The shin of a small walking robot is two flat side plates between knee and ankle. Something must hold them parallel. Heights are measured down from the knee axis, depths from the line between knee and ankle.

- Plates: inner faces 41 mm apart. Each has two 2.9 mm holes, 6 mm in front of the line, 30.5 and 38.5 mm down. M2.5 screws come from outside; the inside can't be reached afterwards.
- Knee servo: 32 mm deep, centred on its axis; it folds back by 125°.
- Ankle axis: 86 mm down. Its servo's tail swings through a radius of 40.6 mm, so its highest point is 45.4 mm down.
- A servo lead passes here and must be tied.
- Load: sideways bending of 1.8 N m, which pushes one plate up and the other down with 42 N.
- Yearly need: 80.

Between the two servos there is little height, so the brace is a low channel: 18 mm tall, from 25.5 to 43.5 mm down. That leaves 1.9 mm over the swinging ankle servo, and about 2.9 mm to the knee servo at full fold.

It is cut and folded from 1.5 mm aluminium 5052. The flanges measure 41 mm over their outer faces and lie flat on the plates. They carry pressed-in M2.5 nuts in 4.2 mm holes, since no spanner reaches inside.

A slot of 23 x 6 mm in the web takes the lead's tie. It leaves two strips 6 mm high. If the brace takes the whole 42 N, each strip bends under 21 N over half the slot: 21 × 11.5 / (1.5 × 6² / 6) = 27 MPa, against a yield of 193.

The model, in CadQuery:

```python
"""Shin brace. The origin is the middle of the web's rear face, 34.5 below the knee axis and 3.5 behind the line from knee to ankle; y points up, z forward."""

import cadquery as cq

T, BEND = 1.5, 1.5  # sheet thickness, inside radius
ROOT = T + BEND  # where a flange's flat begins, above the underside of its base
CLINCH = 4.2  # shank of clinch nuts and standoffs
HORN = 20.5
BRACE_Y, BRACE_Z, BRACE_HALF = 3.5, -34.5, 9
SHIN_SCREWS = ((-6, BRACE_Z + 4), (-6, BRACE_Z - 4))

inner = HORN - T
channel = (
    cq.Workplane("XY")
    .rect(2 * inner, 2 * BRACE_HALF)
    .extrude(14.5)
    .edges("|Y and <Z")
    .fillet(BEND)
    .translate((0, 0, T))
)
window = cq.Workplane("XY").rect(23, 6).extrude(T).edges("|Z").fillet(1)
holes = (
    cq.Workplane("YZ")
    .pushPoints([(z - BRACE_Z, BRACE_Y - y) for y, z in SHIN_SCREWS])
    .circle(CLINCH / 2)
    .extrude(HORN + 1, both=True)
)

brace = (
    cq.Workplane("XY")
    .rect(2 * HORN, 2 * BRACE_HALF)
    .extrude(14.5)
    .edges("|Y and <Z")
    .fillet(ROOT)
    .cut(channel)
    .edges("|X and >Z")
    .fillet(2)
    .cut(window)
    .cut(holes)
)

result = brace
```
